Driven by a servo's pinion, this gear turns the worm of a rotary table at half the motor's speed, up to 2,000 rpm and 35 Nm. The pinion has 23 teeth of module 2, 20° pressure angle, at a centre distance of 69 mm; its centre lies 18° clockwise from the shaft's keyway, seen from the shaft's end, and one of its tooth gaps faces the gear. The worm's shaft is 22 mm, with a 6 × 6 × 16 mm parallel key, and ends 19.5 mm beyond the sleeve that the gear seats on; a washer and screw on the shaft's end hold it. The round room for it is 100 mm across, with an oil bath. We need 50 a year and cannot grind tooth flanks.

Half speed from 23 teeth means 46, and 2 × (46 + 23) / 2 gives the 69 centre distance. The tip diameter is 96, which leaves 2 all round in its room.

The face is 20 wide, so it stands 0.5 proud of the shaft's end and the washer clamps the gear, not the shaft. At 35 Nm the tooth force is 35 / 0.046 = 760 N, and the root stress about 760 / (20 × 2 × 0.4) = 48 MPa.

Since the flanks cannot be ground, the blank is turned, hobbed to size and nitrided. 31CrMoV9 takes a hard skin that way with little distortion. The teeth are thinned by 0.05 for backlash.

One tooth stands 18° from the keyway, on the line to the pinion, so that it enters the gap facing it. The bore has a 0.5 chamfer on the sleeve side.

The model, in CadQuery:

```python
"""Spur gear.

Z runs along the shaft toward its end; the face that seats on the sleeve lies at z = 218, and the keyway points to +X."""

from math import acos, cos, pi, radians, sin, tan
import cadquery as cq

PRESSURE_ANGLE = radians(20)
SPUR_MODULE = 2
GEAR_TEETH = 46
SPUR_BACKLASH = 0.05
GEAR_BORE = 22
GEAR_FRONT = 218
GEAR_BACK = 238
SHAFT_KEY_W = 6
HUB_KEY_DEPTH = 2.8
GEAR_LEAD_IN = 0.5
MESH_ANGLE = -18


def involute(angle):
    return tan(angle) - angle


def gear_outline(module, teeth, z, turn=0.0, backlash=0.0):
    """Involute teeth at height z; the first stands turn degrees from +X."""
    pitch_r = module * teeth / 2
    base_r = pitch_r * cos(PRESSURE_ANGLE)
    root_r, tip_r = pitch_r - 1.25 * module, pitch_r + module
    at_base = pi / 2 / teeth - backlash / 2 / pitch_r + involute(PRESSURE_ANGLE)
    flank = [(r, at_base - involute(acos(base_r / r))) for r in (root_r + (tip_r - root_r) * k / 5 for k in range(6))]
    foot, tip = flank[0][1], flank[-1][1]

    def point(k, r, angle):
        a = radians(turn) + 2 * pi * k / teeth + angle
        return (r * cos(a), r * sin(a))

    outline = cq.Workplane("XY", origin=(0, 0, z)).moveTo(*point(0, root_r, -foot))
    for k in range(teeth):
        outline = (
            outline
            .spline([point(k, r, -a) for r, a in flank[1:]], includeCurrent=True)
            .threePointArc(point(k, tip_r, 0), point(k, tip_r, tip))
            .spline([point(k, r, a) for r, a in flank[-2::-1]], includeCurrent=True)
            .threePointArc(point(k, root_r, pi / teeth), point(k, root_r, 2 * pi / teeth - foot))
        )
    return outline.close()


# The first tooth is set off from the keyway, so that it points to the pinion's centre
gear = (
    gear_outline(SPUR_MODULE, GEAR_TEETH, GEAR_FRONT, MESH_ANGLE, backlash=SPUR_BACKLASH)
    .extrude(GEAR_BACK - GEAR_FRONT)
    .faces(">Z").workplane(origin=(0, 0, 0))
    .hole(GEAR_BORE)
)

# The chamfer at the mouth of the bore
gear = gear.faces("<Z").edges(cq.selectors.RadiusNthSelector(0)).chamfer(GEAR_LEAD_IN)

keyway = cq.Workplane("XY", origin=(0, 0, GEAR_FRONT)).box(
    GEAR_BORE / 2 + HUB_KEY_DEPTH, SHAFT_KEY_W, GEAR_BACK - GEAR_FRONT, centered=(False, True, False)
)

result = gear.cut(keyway)
```
